Two steel arms, 20 mm thick and 86 mm apart, swing together in a pallet truck's fork. They need a tie that keeps them parallel while they are bored and pinned, and afterwards. Where it meets them, the arms' edge is a 15 mm radius about the tie's axis. The lifting pull runs inside each arm from pin to pin and doesn't cross the tie. When the wheels rock over a board, a roller comes within 11.9 mm of that axis. The pull rod's yoke turns between the arms too: its nose comes within 13.8 mm of the axis, and its flanks within 1.5 mm of the arms. Build 400 a year for floors that are dry but dirty.

With no lifting pull to carry, the tie needs no sum for strength, only enough section for a sound weld. Round bar 20 mm across, in S355 like the plates that it joins, does it.

The diameter is settled from both sides. The passing roller allows a radius of 11.9 mm, and 10 leaves 1.9 mm. The arms' rounded edge lies 15 mm from the axis, so a ring of 5 mm remains on each arm for a fillet weld. A fillet that fills this ring still stands 13.5 mm from the axis at 1.5 mm off the arm, where the yoke's flank passes. That leaves the yoke's nose only 0.3 mm, and a weld may bulge by more. So the quarter of each seam that faces the yoke stays bare; with no pull to carry, the other three quarters are enough.

It is sawn to 86 mm and welded between the arms' inner faces. The square ends set the distance, so the saw cut is the only accurate thing about it. The arms' bores are reamed in line afterwards, which takes out what the welds have pulled.

CAD program (FreeCAD, mm):

```python
"""Rocker bar."""

import FreeCAD as App
import Part
from FreeCAD import Vector

FORK_W = 160
FORK_T = 5
STIFFENER_T = 10
STIFFENER_Y = FORK_W / 2 - FORK_T - STIFFENER_T / 2
ROCKER_BAR_D = 20
ARM_T, FORK_GAP = 20, 2 * STIFFENER_Y - STIFFENER_T  # FORK_GAP: between the two stiffeners inside the fork, where the arms swing
ROCKER_PLAY = 2
HUB_L = FORK_GAP - 2 * ROCKER_PLAY

length = HUB_L - 2 * ARM_T
bar = Part.makeCylinder(ROCKER_BAR_D / 2, length, Vector(0, length / 2, 0), Vector(0, -1, 0))

result = bar
Part.show(result)
```
